Design the guide on which the slider of a robot's base stop runs. The housing is 230 mm long, with a pocket of 180 mm in its middle; each 25 mm end wall has a reamed 25 H7 hole, in line. The slider has a bore of 25.1 mm, 40 mm long, and moves 55 mm to either side. At each end of the pocket a rubber ring of 24.6 mm bore has to stay in place on the guide.

In a crash the slider lands on the pocket's end and tilts. It then presses on the guide with about 31 kN up and 31 kN down, 10 and 50 mm from the end wall. The guide must stay straight, or the slider jams.

Mechanics change the rings on the spot, so the guide must come out lengthwise with hand tools. Dust and coolant get in. One per arm, 400 arms a year.

The crash decides the material. Taken as resting on both walls, the near one reacts with 31 × 40 / 180 = 6.9 kN. At the slider's inner end the moment is then 31 × 40 − 6.9 × 50 = 895 N m, which is 590 MPa in a 25 mm bar. Untreated C45 yields at about 370 and would bend; 42CrMo4, hardened and tempered, stays straight.

The shape is as plain as it can be: one diameter of 24.96 mm over 238 mm. It slips through both reamed holes and the slider, and the rubber rings grip it by their own tightness. The rod stands 4 mm out of the housing at each end, with a groove for a 25 mm circlip against the outer face. Take one circlip off, and the rod pushes out.

It is sawn, chamfered and grooved on the lathe, hardened, then ground centreless, which suits a bar without shoulders.

CAD program (FreeCAD, mm):

```python
"""Stop rod."""

import FreeCAD as App
import Part
from FreeCAD import Vector

LEAD = 0.5  # lead-in on turned edges and milled seats
SLIP = 0.04
CLIP = {25: (23.9, 1.2, 1.3, 3, 4.4)}

STOP_SIZE = (230, 62, 76)
STOP_ROD_D = 25


def disc(d, start, end):
    """A cylinder along z."""
    return Part.makeCylinder(d / 2, end - start, Vector(0, 0, start))


ROD_END = STOP_SIZE[0] / 2 + 4  # it slips in, and has a circlip at each end

rod = disc(STOP_ROD_D - SLIP, -ROD_END, ROD_END)
rod = rod.makeChamfer(LEAD, [e for e in rod.Edges if isinstance(e.Curve, Part.Circle)])

for s in (-1, 1):
    d = CLIP[25][0]
    start, end = sorted(s * (STOP_SIZE[0] / 2 + u) for u in (0, CLIP[25][2]))
    groove = disc(d + 12, start, end).cut(disc(d, start - 1, end + 1))
    rod = rod.cut(groove)

result = rod
Part.show(result)
```
